Design the cross member that carries the rear posts of a slope mower's roll cage and the front edge of its electrical box. It spans the 552 mm between two frame rails, with its top flush with theirs; the rails are 50 mm deep. With the datum at the middle of its top face, each post foot has two upright M8 bolts, at 145 and 197 mm to either side and 12 mm forward. The box has one M6 bolt a side, 203 mm out and 12.5 mm to the rear. All six pass right through and are tightened hard. Should the 140 kg mower land on its roof, each post can press down with 690 N, 171 mm from the middle. Yearly need: 500, for outdoor use in all weathers.

Two rows of bolts lie 24.5 mm apart fore and aft, so the member needs a broad top more than depth. I lay 50 × 30 × 2 box tube flat, in S235, sawn to 552 mm and welded between the rails. Both rows then land on the flat of the wall, clear of the 5 mm corner radii.

At every bolt the top wall is opened to 14.5 mm for a 14 mm sleeve that stands on the lower wall, since hard tightening would otherwise dent the tube. The lower wall keeps plain clearance: 9 mm for M8 and 6.6 mm for M6.

The stress is highest at the holes 145 mm out. With 690 N from a post, 105 mm inside the rail, the moment is 72 N·m. On the roughly 2,100 mm³ left after drilling that gives 34 MPa, so the thin wall is enough.

The model, in FreeCAD:

```python
"""Post member. The origin is the middle of the tube, 15 mm below the middle of its top face; y points to the rear."""

import FreeCAD as App
import Part
from FreeCAD import Vector

CLEAR = {3: 3.4, 4: 4.5, 5: 5.5, 6: 6.6, 8: 9, 10: 11}  # clearance holes
TUBE_H, TUBE_W, TUBE_WALL, TUBE_R = 50, 30, 2, 5
RAIL_X = 291
RAIL_IN = RAIL_X - TUBE_W / 2
POST_MEMBER_Y = 295
SLEEVE_HOLE = {8: 14.5, 10: 18.5}
POST_X = 171
POST_Y = 283
POST_BOLT = 26
BOX_BOLT_X, BOX_BOLT_Y = 203, POST_MEMBER_Y + 12.5
POST_MEMBER_BOLTS = [(POST_X + s * POST_BOLT, POST_Y - POST_MEMBER_Y, 8) for s in (-1, 1)] + [(BOX_BOLT_X, BOX_BOLT_Y - POST_MEMBER_Y, 6)]
SIDES = (-1, 1)


def rounded_bar(width, height, radius, length):
    """A bar along x with rounded long edges, centred on the origin."""
    bar = Part.makeBox(length, width, height, Vector(-length / 2, -width / 2, -height / 2))
    return bar.makeFillet(radius, [e for e in bar.Edges if e.BoundBox.XLength > length / 2])


def box_tube(width, height, wall, radius, length):
    """A length of rectangular tube along x, width along y."""
    outer = rounded_bar(width, height, radius, length)
    inner = rounded_bar(width - 2 * wall, height - 2 * wall, radius - wall, length)
    return outer.cut(inner)


def sleeved_member(*bolts):
    """A flat cross member; the bolts (x, y, size) pass sleeves that stand on its lower wall."""
    member = box_tube(TUBE_H, TUBE_W, TUBE_WALL, TUBE_R, 2 * RAIL_IN)
    down = Vector(0, 0, -1)
    for x, y, size in bolts:
        for s in SIDES:
            top = Vector(s * x, y, TUBE_W / 2 + 1)
            member = member.cut(Part.makeCylinder(CLEAR[size] / 2, TUBE_W + 2, top, down))
            member = member.cut(Part.makeCylinder(SLEEVE_HOLE[8] / 2, 2 * TUBE_WALL + 1, top, down))
    return member


result = sleeved_member(*POST_MEMBER_BOLTS)
Part.show(result)
```
